Inside a sensor's barrel, one plate carries the filter motor and the light detector and keeps them at an even temperature. 30 a year. Datum: barrel axis; x, y in mm, light from above.

- Free bore: 78.5.
- Motor below: pilot 22, M2.5 threads 2.5 deep at (±11.5, ±11.5), with M2.5 × 6 screws from above.
- Detector block above: M2.5 screws from below at (−30, ±5); it must slide 0.3 any way for alignment.
- Lead bushes, 4.5 across: (−22, 0), (−17, 6). Grommet for a 9 hole: (16, −25.5).
- Rods above, screwed from below with M3: radius 35.5 at 0°, 120°, 240°.
- Board posts below, with M3 studs: radius 33 at 90°, 210°, 330°. They also join the plate to the board's ground.
- Index sensor above, M3: (28.1, 20.3).
- A 5 W heater is bonded on top.
- Stray reflections must be kept low in all seven bands: 315, 400, 500, 675, 870, 940 and 1020 nm.

Heat from one small pad has to reach the detector, so the plate is aluminium, 6061-T6, which spreads it well. A 78 mm disc leaves 0.25 mm all round in the bore.

The motor's shallow threads set the thickness. Through 4 mm of plate, a 6 mm screw reaches 2 mm into threads that are 2.5 mm deep: it holds without bottoming. Four millimetres also gives the M3 threads for posts and index sensor enough turns.

The centre hole is 22.2 mm and locates the motor by its pilot, so its own screw holes can be loose. The detector block's two holes are 3.2 mm for M2.5 screws, which lets it slide 0.35 mm either way until it sits on the beam.

Every feature goes straight through, so a laser cuts the disc; holes are then drilled and tapped. Black anodising keeps visible light from bouncing back to the detector, but its usual dyes reflect much of the near infrared, where the 870, 940 and 1020 nm bands lie. So the top also needs a matt carbon-black paint, masked at the holes and wherever a part sits. Anodising insulates too: the three post holes are tapped only after it, so that bare threads carry the ground.

CAD program (CadQuery, mm):

```python
"""Cage plate."""

import math
import cadquery as cq

CLEAR = {2: 2.4, 2.5: 2.9, 3: 3.4, 4: 4.5, 5: 5.5}
NEMA11 = dict(side=28, length=32, pitch=23, hole=2.5, front=6, rear=8, pilot=22, rise=2, shaft=5, reach=20, corner=2.5)
OPTIC_X = -22
ROD_R = 35.5
CAGE_R = 39
CAGE_T = 4
CAGE_WAY = (16, -25.5, 9)
LEAD_BUSH = (2.7, 4.5, CAGE_T)
BLOCK_BOLTS = ((-30, -5), (-30, 5))
THERMISTOR_AT = (-17, 6)
INDEX_ANGLE = 22.5
INDEX_BOLT = (33.7, 8)
BOARD_POST_R = 33


def polar(r, angle):
    return r * math.cos(math.radians(angle)), r * math.sin(math.radians(angle))


def circle_of(r, count, start=0):
    return [polar(r, start + 360 * k / count) for k in range(count)]


def square_of(a, b=None):
    return [(x * a / 2, y * (b or a) / 2) for x, y in ((-1, -1), (1, -1), (1, 1), (-1, 1))]


RODS, BOARD_POSTS = circle_of(ROD_R, 3), circle_of(BOARD_POST_R, 3, 90)
WHEEL_MOTOR_BOLTS, LEAD_WAYS = square_of(NEMA11["pitch"]), ((OPTIC_X, 0), THERMISTOR_AT)
INDEX_AT = polar(math.hypot(*INDEX_BOLT), INDEX_ANGLE + math.degrees(math.atan2(INDEX_BOLT[1], INDEX_BOLT[0])))

plate = (
    cq.Workplane("XY")
    .circle(CAGE_R)
    .extrude(-CAGE_T)
    .pushPoints([(0, 0)])
    .hole(NEMA11["pilot"] + 0.2)
    .pushPoints(LEAD_WAYS)
    .hole(LEAD_BUSH[1] + 0.1)
    .pushPoints([CAGE_WAY[:2]])
    .hole(CAGE_WAY[2])
    .pushPoints(WHEEL_MOTOR_BOLTS)
    .hole(CLEAR[2.5])
    .pushPoints(BLOCK_BOLTS)
    .hole(CLEAR[2.5] + 0.3)  # the block slides until its stop is on the lens's axis
    .pushPoints(RODS)
    .hole(CLEAR[3])
    .pushPoints([*BOARD_POSTS, INDEX_AT])
    .hole(3)
)

result = plate
```
